Each leg of a robot figure ends in a foot that hides a steel tube and locates the hollow leg, which weighs under 1 kg; the tube carries all other loads. With the datum on the deck at the tube's axis, the tube is 25 mm across, the leg's underside lies 56 mm up and measures 90 mm fore and aft (43 back, 47 ahead) by 79 mm, and a plug below it, 40 × 54 mm with 14 mm corners, reaches 10 mm further down. The 3 mm deck has screw holes for 4.2 mm thread-forming screws 32 mm behind and 34 mm ahead of the axis, and leaves 48 mm free to each side. It is an indoor part, seen from all round, and 4,000 are made a year.

Little load and a visible surface call for a moulded shell, here in orange ABS with a 3 mm wall, open underneath. It is 164 mm long and 88 mm wide, which stays inside the free strip and gives the figure a steady look. The walls lean in by 1.5 degrees so that the part leaves the mould.

The top is flat at 56 mm round the plug, then slopes down toward the toe. Its opening is 41.2 × 55.2 mm, 0.6 mm wider all round than the plug, so the leg drops in by hand and cannot turn.

Two bosses take the screws from below, and no screw head shows. A 13 mm screw through the deck has 10 mm left in the boss. Both bosses stand just outside the ankle's opening, fore and aft, and leave the tube's path free. The shell is the same on both sides of its middle, so one mould serves left and right.

The part in CadQuery (millimetres):

```python
"""Foot. X is forward and Z up; the tube's axis stands at X = -20, Y = 0, and the deck's top lies at Z = 112."""

import math
import cadquery as cq

UP = (0, 0, 1)
WALL = 3
DRAFT = 1.5
PILOT = {2.9: 2.3, 4.2: 3.4, 4.8: 4}  # for thread-forming screws
DECK_Z = 112
FOOT_HEEL, FOOT_TOE, FOOT_HALF, ANKLE_Z, INSTEP_X, TOE_Z = -72, 92, 44, 168, 32, 135
FOOT_SCREWS = (-52, 14)  # under the leg
MID_X = -20
ANKLE_PLUG = (40, 54, 14)


def tan(degrees):
    return math.tan(math.radians(degrees))


def rounded(length, width, radius):
    return cq.Sketch().rect(length, width).vertices().fillet(radius)


def cone(d, length, at, way=UP, taper=0.6):
    """A pin or boss, d across at its start, that widens by taper along its way."""
    solid = cq.Solid.makeCone(d / 2, d / 2 + length * tan(taper), length, cq.Vector(*at), cq.Vector(*way))
    return cq.Workplane(obj=solid)


def boss(at, way, length, screw):
    return cone(2 * screw, length, at, way)


def pilot(at, way, depth, screw):
    """The cored hole of a boss, for a thread-forming screw."""
    return cone(PILOT[screw], min(depth, 11 * PILOT[screw]), at, way, -0.5)


def foot_form(w):
    """About the foot's centre line."""
    instep = cq.Plane(
        origin=(INSTEP_X, 0, ANKLE_Z),
        xDir=(0, 1, 0),
        normal=(ANKLE_Z - TOE_Z, 0, FOOT_TOE - INSTEP_X),
    )
    above = cq.Workplane(instep).workplane(offset=-w).rect(400, 400).extrude(200)
    return (
        cq.Workplane("XY", origin=((FOOT_HEEL + FOOT_TOE) / 2, 0, DECK_Z - bool(w)))
        .placeSketch(rounded(FOOT_TOE - FOOT_HEEL - 2 * w, 2 * (FOOT_HALF - w), 11 - w))
        .extrude(ANKLE_Z - DECK_Z - w + bool(w), taper=DRAFT)
        .cut(above)
        .faces()
        .filter(lambda f: f.normalAt().z > 0.5)
        .edges()
        .filter(lambda e: abs(e.Center().x - INSTEP_X) > 5)  # all but the crease at the instep
        .fillet(4.5 - w)
    )


foot = foot_form(0).cut(foot_form(WALL))
for x in FOOT_SCREWS:
    foot = foot.union(boss((x, 0, DECK_Z), UP, 60, 4.2).intersect(foot_form(WALL / 2)))
for x in FOOT_SCREWS:
    foot = foot.cut(pilot((x, 0, DECK_Z), UP, 19, 4.2)).cut(cone(4.4, 40, (x, 0, DECK_Z + 18)))

# takes the leg's plug
plug = (
    cq.Workplane("XY", origin=(MID_X, 0, ANKLE_Z - WALL))
    .placeSketch(rounded(ANKLE_PLUG[0] + 1.2, ANKLE_PLUG[1] + 1.2, ANKLE_PLUG[2] + 0.6))
    .extrude(WALL)
)

result = foot.cut(plug)
```
